Needed: the lower half of a model submarine's flooding stern, 1,000 a year. Datum: hull axis at the stern seam, y aft, z up, x to port.
- It meets the upper half at z 0 and continues its outline: radius 50 to y 20, an arc of 560, then a 12.5° cone to radius 12 at y 253.
- It sits on a cap of radius 47.95 from y 0 to 19. Behind this seat the cap runs on inside the shell to y 86, its radius falling from 46.2 to 43.6. Two 2.2 mm screws enter that cap at y 8, 15° below level.
- Two 3.5 mm screws, heads 6.7 mm, go up into posts of the upper half at x ±10, y 212, ending at z 0.
- A 15 mm tail hub and three fins, 4.4 mm thick, pass its end; the fins' roots start at y 233.
- Two 2.7 mm pushrods leave through the skin. Starboard: x -27, from z -5 at y 115 to z -15 at y 286. Port: from (25, -13) at y 149 to (15, -27) at y 260. They move up to 9 mm each way and swing 3 mm.
- It must flood and drain quickly.

Water stands on both sides of this shell, so it needs stiffness for handling and no pressure strength: 2 mm of moulded ABS. It draws downwards off its core, which leaves the flood slots and rod exits across the draw. One side core on each flank forms both.

Five slots a side, 21 x 5 mm, measure about 1,000 mm² in all, but the cap lies close behind the first two and over half of the third. About 500 mm² open straight into the stern for water and air. Under 20 mm of water they pass 0.6 x 500 mm² x 0.63 m/s, or 0.19 l/s, so the half litre behind the cap still floods in a few seconds. What stays below them runs out when the boat is rolled on its side. The exits follow the rods' slant and sweep: 44 x 8 mm to port, where the rod also moves inwards, and 33.5 x 7.5 mm to starboard. The port core stops at x 15, so the aft lower corner of its exit stays closed, with the skin thinning to an edge; the rod passes it about 1 mm clear.

The screws at y 212 sit in wells with 1.5 mm walls, which end 2 mm below the joint, so a short screw reaches the posts and its head lies inside the skin. The end opens to 15.4 mm for the hub, and the fin slots are 4.8 mm wide, 0.2 mm clear on each side. The two holes at the seam are drilled after moulding, since they lie askew to the draw.

CAD program (CadQuery, mm):

```python
"""Lower stern shell."""

import math
import cadquery as cq

HULL_R = 50
SHELL = 2
STERN_SEAM = 590
SHELL_END = 843
STERN_ARC_Y, STERN_ARC_R, STERN_CONE = 610, 560, 12.5
GLUE = 0.05  # bond line
DRAFT = math.tan(math.radians(0.6))
SLOT_LENGTH, SLOT_WIDTH = 21, 5
STERN_SLOTS = [(613 + 31 * k, -11) for k in range(5)]
ROD_EXITS = {1: ((754, -15.5), (790, -19), 8), -1: ((754, -6.7), (780, -8.2), 7.5)}  # side: from, to, width; each pushrod runs free over its whole throw
SHELL_SCREW_Y, SHELL_SCREW_ANGLE = 598, 15
STERN_BOSSES = (10, 802)
BOSS_WELL_D = 7.2
BOSS_WALL = 1.5
FIN_T = 4.4
FIN_ROOT_Y = 823
FIN_NOSE = 14
HUB_D = 15


def tan(degrees):
    return math.tan(math.radians(degrees))


def stern_body(inset=0.0, past=0.0):
    """The lower half of the stern, with its origin at the stern seam: cylinder, arc and cone."""
    end = SHELL_END - STERN_SEAM - inset

    def on_arc(degrees):
        a, r = math.radians(degrees), STERN_ARC_R - inset
        return (HULL_R - STERN_ARC_R + r * math.cos(a), STERN_ARC_Y - STERN_SEAM + r * math.sin(a))

    x, y = on_arc(STERN_CONE)
    tip = x - (end - y) * tan(STERN_CONE)
    return (
        cq.Workplane("XY")
        .moveTo(0, -past)
        .lineTo(HULL_R - inset, -past)
        .lineTo(*on_arc(0))
        .threePointArc(on_arc(STERN_CONE / 2), (x, y))
        .lineTo(tip, end)
        .lineTo(0, end)
        .close()
        .revolve(180, (0, 0, 0), (0, 1, 0))
    )


def side_cuts(side, slots, origin, exit_slot):
    """What one side core forms in a lower shell: flood slots and a pushrod's exit."""
    plane = cq.Workplane("YZ", origin=(side * 15, 0, 0))
    (y0, z0), (y1, z1), width = exit_slot
    rod_exit = (
        plane.pushPoints([((y0 + y1) / 2 - origin, (z0 + z1) / 2)])
        .slot2D(math.hypot(y1 - y0, z1 - z0) + width, width, math.degrees(math.atan2(z1 - z0, y1 - y0)))
        .extrude(side * HULL_R)
    )
    return (
        cq.Workplane("YZ", origin=(side * 15, 0, 0))
        .pushPoints([(y - origin, z) for y, z in slots])
        .rect(SLOT_LENGTH, SLOT_WIDTH)
        .extrude(side * HULL_R)
        .edges("|X")
        .fillet(2)
        .union(rod_exit)
    )


def fin_slot(normal):
    """The way of two opposite fins through the stern shells."""
    nose, fullest, thick = FIN_ROOT_Y + 1 - STERN_SEAM, FIN_NOSE - 1, FIN_T + 0.4
    tail = nose + 2 * FIN_NOSE
    return (
        cq.Workplane(cq.Plane(origin=(0, 0, 0), xDir=(0, 1, 0), normal=normal))
        .moveTo(nose + fullest, thick / 2)
        .ellipseArc(fullest, thick / 2, 90, 270)
        .lineTo(tail, -thick / 2)
        .lineTo(tail, thick / 2)
        .close()
        .extrude(2 * HUB_D, both=True)
    )


def tail_openings():
    """What opens to the seam at the stern shells' end: the tail hub's seat and the level fins' slots."""
    return (
        cq.Workplane("XZ", origin=(0, SHELL_END - STERN_SEAM + 1, 0))
        .circle(HUB_D / 2 + 4 * GLUE)
        .extrude(3 * SHELL)
        .union(fin_slot((1, 0, 0)))
    )


def shell_screw_planes():
    """Planes on the skin, facing out, at the two screws of the shell."""
    ways = [cq.Vector(k, 0, -tan(SHELL_SCREW_ANGLE)).normalized() for k in (1, -1)]
    return [
        cq.Plane(origin=way * HULL_R + cq.Vector(0, SHELL_SCREW_Y - STERN_SEAM, 0), xDir=(0, 1, 0), normal=way)
        for way in ways
    ]


def boss_spots(bosses, origin):
    return [(k * bosses[0], bosses[1] - origin) for k in (1, -1)]


def wells(spots, grow=0.0):
    """The room for two screws' heads in a lower shell, or with grow the walls round it."""
    floor, r = 0 if grow else -SHELL, BOSS_WELL_D / 2 + grow
    profile = [(r, floor), (r + HULL_R * DRAFT, floor - HULL_R), (0, floor - HULL_R)]
    if grow:
        profile += [(0, floor)]
    else:
        profile += [(0, 0), (1.9, 0), (1.9, floor)]
    pair = cq.Workplane("XY")
    for x, y in spots:
        pair = pair.union(
            cq.Workplane("XZ", origin=(x, y, 0)).polyline(profile).close().revolve(360, (0, 0, 0), (0, 1, 0))
        )
    return pair


# the wall, the seat of the tail hub, fin slots and screw holes
shell = (
    stern_body()
    .cut(stern_body(SHELL, past=1))
    .cut(tail_openings())
    .cut(fin_slot((0, 0, 1)))
)
for plane in shell_screw_planes():
    shell = shell.cut(cq.Workplane(plane).circle(1.2).extrude(-2 * SHELL))

spots = boss_spots(STERN_BOSSES, STERN_SEAM)
shell = shell.union(wells(spots, BOSS_WALL).intersect(stern_body(SHELL - 0.2))).cut(wells(spots))
for side in (1, -1):
    shell = shell.cut(side_cuts(side, STERN_SLOTS, STERN_SEAM, ROD_EXITS[side]))

result = shell
```
